- Houses the nested springs that help a robot's shoulder, and swings on two pins in the turret.
- Datum: the pins' axis on the case's centre line; lengths run toward the rod end.
- Inside: a piston 236 mm across, whose back comes to -147 mm, and a spring 240 mm across.
- Cover: meets the case at 298 mm. It has a 253.8 mm spigot 5 mm long and holes for eight M12 on a 276 mm circle, the first 22.5° from the pins' axis.
- Each pin runs in a needle bearing 47 mm across and 20 mm wide, with a 47 x 4 mm seal outside it.
- The turret's brackets stand 322 mm apart. The pins have 50 mm shoulders, which reach in to 312.6 mm apart and keep the case in the middle.
- The springs push the cover outward with 11 to 26 kN, every cycle.
- The filled case weighs 115 kg and is lifted by one M12 eyebolt, 100 mm ahead of the axis.
- A push-in plug closes the 60 mm core hole in the floor.
- Air must pass as the piston moves. 3,000 a year.

Bearing bosses, flange and floor all grow out of one barrel, and 3,000 a year pays for a pattern and core box, so the case is sand-cast in ductile iron.

The bore stays as cast at 252 mm, because piston and spring don't touch it: the piston keeps 8 mm, and the spring 6 mm, or 4 mm at the narrower mouth. The floor lies 15 mm behind the piston. Its 60 mm hole lets the core rest at both ends, and four 7 mm holes let the air through.

The springs' force runs from the cover through the wall to the pins. At the pins' axis the wall is about 13 mm: 26 kN over 10,800 mm² is 2.4 MPa.

Machining is kept to the cover's face and its 254 mm seat, the bearing seats, the threads and air holes, and two pads 312 mm apart, which leave 5 mm to each bracket and 0.3 mm to each pin's shoulder. The bearing seats are 24.5 mm deep and end 5.5 mm short of the bore, so no grease gets in.

The part in build123d (millimetres):

```python
"""Balancer case."""

import math
from collections import namedtuple
from functools import cache
from build123d import *

def facing(way, x=0, y=0, z=0, turn=0):
    """The plane through a point that looks along "+x", "-y" and so on, turned about its normal."""
    normal = Vector(*(int(way[0] + "1") * (axis == way[1]) for axis in "xyz"))
    across = Vector(0, 1, 0) if way[1] == "x" else Vector(1, 0, 0)
    return Plane((x, y, z), across.rotate(Axis((0, 0, 0), normal), turn), normal)


def polar(radius, angle):
    return radius * math.cos(math.radians(angle)), radius * math.sin(math.radians(angle))


def circle_of(diameter, count, start=0):
    return [polar(diameter / 2, start + 360 * k / count) for k in range(count)]


Seat = namedtuple("Seat", "on d height open fit boss sealed", defaults=(0, False, 0, False))
Flat = namedtuple("Flat", "on length width height r", defaults=(10,))  # oblong cut above the plane
Slot = namedtuple("Slot", "on length width height")  # close slot with round ends, above the plane
Land = namedtuple("Land", "on circles height")  # cut above the plane, within a belt laid round circles
Groove = namedtuple("Groove", "on d width bore")  # groove or recess in a bore, above the plane
Holes = namedtuple("Holes", "on points d depth thread thread_depth sink reamed pointed", defaults=(0, 0, None, False, False))
Bearing = namedtuple("Bearing", "bore d width")
PITCH = {4: 0.7, 5: 0.8, 6: 1, 8: 1.25, 10: 1.5, 12: 1.75, 16: 2, 20: 2.5}  # ISO 261
STOCK = 3
LEAD_IN = 0.5
LEADS = {False: (LEAD_IN, 45), True: (2.5, 30)}  # length and angle of a seat's lead-in: plain, and for an O-ring
PRESS = 0.02


def tapped(on, points, screw, through=0, depth=0):
    """Blind threads are two diameters deep, unless a depth is given."""
    depth = depth or 2 * screw
    return Holes(on, points, round(screw - PITCH[screw], 1), through or depth + 2 * PITCH[screw], screw, through or depth)


CASE_BACK, CASE_FRONT, CASE_BORE, CASE_MOUTH, CASE_FLOOR, CASE_FLAT = -177, 298, 252, 248, 15, 156
CORE_HOLE_D = 60
CASE_OUTLINE = [(0, CASE_BACK), (136, CASE_BACK, 36), (142, 178, 50), (152, 210, 30), (154, CASE_FRONT + STOCK), (0, CASE_FRONT + STOCK)]
LAND_R = (152, 156)
COVER_SPIGOT = 254
COVER_SCREWS = circle_of(276, 8, 22.5)
PIN_D = 40
NEEDLES, NEEDLE_SEAL = Bearing(PIN_D, 47, 20), Bearing(PIN_D, 47, 4)
NEEDLE_DEPTH = NEEDLES.width + NEEDLE_SEAL.width + LEAD_IN
CASE_TOP = facing("+z", z=CASE_FRONT)
CASE_EYE_ON = facing("-x", -150, 0, 100)  # for an eyebolt over the centre of gravity
CASE_SIDES = [facing(way, y=side * CASE_FLAT) for way, side in (("+y", 1), ("-y", -1))]
CASE_CUTS = dict(
    vents=Holes(facing("-z", z=CASE_BACK), circle_of(170, 4, 45), 7, CASE_FLOOR),
    sling_thread=tapped(CASE_EYE_ON, [(0, 0)], 12, through=28),
    mouth=Seat(CASE_TOP, 320, STOCK, 240),
    spigot_seat=Seat(CASE_TOP.offset(-8), COVER_SPIGOT, 8, CASE_MOUTH, True),
    cover_screws=tapped(CASE_TOP, COVER_SCREWS, 12),
    **{f"pad_{k}": Seat(on, 80, STOCK) for k, on in enumerate(CASE_SIDES)},
    **{f"bearing_seat_{k}": Seat(on.offset(-NEEDLE_DEPTH), NEEDLES.d - PRESS, NEEDLE_DEPTH, 0, True) for k, on in enumerate(CASE_SIDES)})


def outline(points, on=Plane.XY):
    """A closed outline through (u, v) or (u, v, corner radius)."""
    with BuildSketch(on) as sketch:
        Polygon(*[point[:2] for point in points], align=None)
        for u, v, radius in (point for point in points if len(point) == 3):
            fillet(sketch.vertices().sort_by_distance((u, v, 0))[0], radius)
    return sketch.sketch


def belt(circles):
    """Start, middle and end of each arc of a belt laid anticlockwise round circles (u, v, radius); a negative radius is a hollow."""
    normals = []
    for (u0, v0, r0), (u1, v1, r1) in zip(circles, circles[1:] + circles[:1]):
        normals.append(math.degrees(math.atan2(v1 - v0, u1 - u0) - math.acos((r0 - r1) / math.hypot(u1 - u0, v1 - v0))))
    arcs = []
    for (u, v, r), start, end in zip(circles, normals[-1:] + normals[:-1], normals):
        sweep = (end - start) % 360 if r > 0 else -((start - end) % 360)
        arcs.append([Vector(u, v) + Vector(polar(r, start + share * sweep)) for share in (0, 0.5, 1)])
    return arcs


def wrap(circles, on=Plane.XY):
    arcs = belt(circles)
    with BuildSketch(on) as sketch:
        with BuildLine():
            for arc, following in zip(arcs, arcs[1:] + arcs[:1]):
                ThreePointArc(*arc)
                Line(arc[2], following[0])
        make_face()
    return sketch.sketch


def spin(points, on=Plane.XY, mode=Mode.ADD):
    """Revolves an outline of (radius, height) about the plane's normal."""
    revolve(outline(points, Plane(on.origin, on.x_dir, -on.y_dir)), Axis(on.origin, on.z_dir), mode=mode)


def disc(on, d, height, mode=Mode.ADD):
    with Locations(on.offset(height / 2).location):
        Cylinder(d / 2, abs(height), mode=mode)


def places(holes, lift=0):
    """Where the screws of a set of holes stand."""
    return [holes.on.location * Pos(u, v, lift) for u, v in holes.points]


def removed(cut):
    """The metal that a seat, flat, slot, land, groove or set of holes takes away."""
    with BuildPart() as tool:
        if isinstance(cut, Seat):
            length, angle = LEADS[cut.sealed]
            outer, inner, top, lead = cut.d / 2, cut.boss / 2, cut.height, length * cut.fit
            wall = [(outer, top - lead), (outer + lead * math.tan(math.radians(angle)), top)] if lead and not inner else [(outer, top)]
            spigot = [(inner - lead, top), (inner, top - lead)] if lead and inner else [(inner, top)]
            spin([(inner, 0), (outer, 0), *wall, *spigot])
        elif isinstance(cut, Flat):
            with BuildSketch():
                if min(cut.length, cut.width) > 2 * cut.r:
                    RectangleRounded(cut.length, cut.width, cut.r)
                else:
                    SlotOverall(max(cut.length, cut.width), 2 * cut.r, rotation=90 * (cut.width > cut.length))
            extrude(amount=cut.height)
        elif isinstance(cut, Slot):
            with BuildSketch():
                SlotOverall(cut.length, cut.width)
            extrude(amount=cut.height)
        elif isinstance(cut, Land):
            extrude(wrap(cut.circles), cut.height)
        elif isinstance(cut, Groove):
            disc(Plane.XY, cut.d, cut.width)
        else:
            disc(Plane.XY, cut.d, -cut.depth)
            if cut.thread:
                disc(Plane.XY, cut.thread, -cut.thread_depth)
            if cut.pointed:
                spin([(0, -cut.depth - 0.3 * cut.d), (cut.d / 2, -cut.depth), (0, -cut.depth)])
            if cut.sink:
                disc(Plane.XY, *cut.sink)
    return [place * tool.part for place in (places(cut) if isinstance(cut, Holes) else [cut.on.location])]


def machine(*cuts):
    """Cuts the faces and seats, then the holes, into the part that is being built."""
    for cut in cuts:
        if not isinstance(cut, Holes):
            add(removed(cut), mode=Mode.SUBTRACT)
    if holes := [hole for cut in cuts if isinstance(cut, Holes) for hole in removed(cut)]:
        add(holes, mode=Mode.SUBTRACT)


def side_plane(y):
    """The plane at y whose u is x and whose v is z; it looks to the right."""
    return facing("-y", y=y)


@cache
def balancer_case_skin():
    with BuildPart() as skin:
        spin(CASE_OUTLINE)
        with BuildPart() as lands:  # the trunnion bosses run on to the flange
            extrude(wrap([(0, 0, 42), (0, 245, 48)], side_plane(0)), 160, both=True)
            spin([(0, -50), (LAND_R[0], -50), (LAND_R[1], CASE_FRONT), (0, CASE_FRONT)], mode=Mode.INTERSECT)
        for on in CASE_SIDES:
            spin([(0, -14), (40, -14), (34, STOCK), (0, STOCK)], on)
        spin([(0, -18), (24, -18), (17, 0, 2), (0, 0)], CASE_EYE_ON)
    return skin.part


@cache
def balancer_case_rooms():
    with BuildPart() as rooms:
        floor = CASE_BACK + CASE_FLOOR
        spin([(0, CASE_BACK), (CORE_HOLE_D / 2, CASE_BACK), (CORE_HOLE_D / 2, floor), (CASE_BORE / 2, floor, 26), (CASE_BORE / 2, CASE_FRONT - 40),
              (CASE_MOUTH / 2, CASE_FRONT - 20), (CASE_MOUTH / 2, CASE_FRONT + STOCK), (0, CASE_FRONT + STOCK)])
    return rooms.part


skin = balancer_case_skin()
rooms = balancer_case_rooms()
cuts = CASE_CUTS

with BuildPart() as part:
    add(skin)
    add(rooms, mode=Mode.SUBTRACT)
    machine(*cuts.values())

result = part.part
```
